A sideboard's bottom board shows its front edge below the doors, and that edge needs a covering. The board is 25 thick. The case's two ends stand on it 1694 apart, and their own coverings, which run down over its edge and underside, begin 0.5 further out on each side and leave 1695 to cover. From the upper front arris, the shut doors stand from 0 to 18 back, with only 2.5 of gap left above a covering 0.5 thick. Underneath, a recessed waist stands 20 back and has its own 0.5 covering. Both arrises are eased to 0.5. Feet, toys and damp cloths touch this edge. One is needed per cabinet, which makes 200 a year.

Paper-backed grasscloth, 0.5 thick, keeps to the allowance under the doors. It is one strip, 1695 long, folded round both arrises.

On top it turns in 15, so its raw edge stays hidden beneath the 18 thick doors when they are shut. Underneath it runs back 19.5 and butts against the waist's covering, because that face can be seen from low down. The ends of the strip are cut square and butt against the coverings of the case's ends. A strip 1694 long would stop 0.5 short on each side and leave a line of bare board, so the front and underside are 1695 long. The turn-in on top is cut back by 0.5 at each end, from the middle of the upper bend, and is 1694 long to lie between the ends.

It is pasted on damp over the eased arrises, with the fibres upright, and lacquered afterwards. The lacquer seals the seams where wiping would lift them.

The part in OpenSCAD (millimetres):

```openscad
// Bottom cloth.

$fn = 96;

CLOTH = 0.5;  // thickness, and the radius to which the wood is sanded under a fold
TURN_IN = 15;  // pasted round an edge, out of sight
WAIST_IN = 20;
CASE_W = 1782;
BOARD = 25;
END_T = 44;
INNER_W = CASE_W - 2 * END_T;

// Points of an arc about c, from angle a to angle b
function arc(c, r, a, b) =
    let (n = ceil($fn * abs(b - a) / 360))
    [for (i = [0:n]) let (t = a + (b - a) * i / n) c + r * [cos(t), sin(t)]];

// Extrudes a profile drawn in Y and Z along X, to both sides of the origin
module extrude_x(length) {
    rotate([90, 0, 90])
        linear_extrude(height = length, center = true)
            children();
}

module profile() {
    upper = [CLOTH, -CLOTH];
    lower = [CLOTH, -BOARD + CLOTH];

    polygon(concat(
        // against the wood
        [[TURN_IN, 0]],
        arc(upper, CLOTH, 90, 180),
        arc(lower, CLOTH, 180, 270),
        [[WAIST_IN - CLOTH, -BOARD]],
        // back along the outside
        [[WAIST_IN - CLOTH, -BOARD - CLOTH]],
        arc(lower, 2 * CLOTH, 270, 180),
        arc(upper, 2 * CLOTH, 180, 90),
        [[TURN_IN, CLOTH]]
    ));
}

module nick() {
    extrude_x(2 * CLOTH)
        polygon([
            [CLOTH, -CLOTH],
            [-2 * CLOTH, 2 * CLOTH],
            [2 * TURN_IN, 2 * CLOTH],
            [2 * TURN_IN, -CLOTH]
        ]);
}

module cloth() {
    difference() {
        extrude_x(INNER_W + 2 * CLOTH)  // as far as the coverings of the case's ends
            profile();

        // The turn-in lies between the ends, so it is cut back from the middle of the upper bend
        for (side = [-1, 1])
            translate([side * (INNER_W / 2 + CLOTH), 0, 0])
                nick();
    }
}

cloth();
```
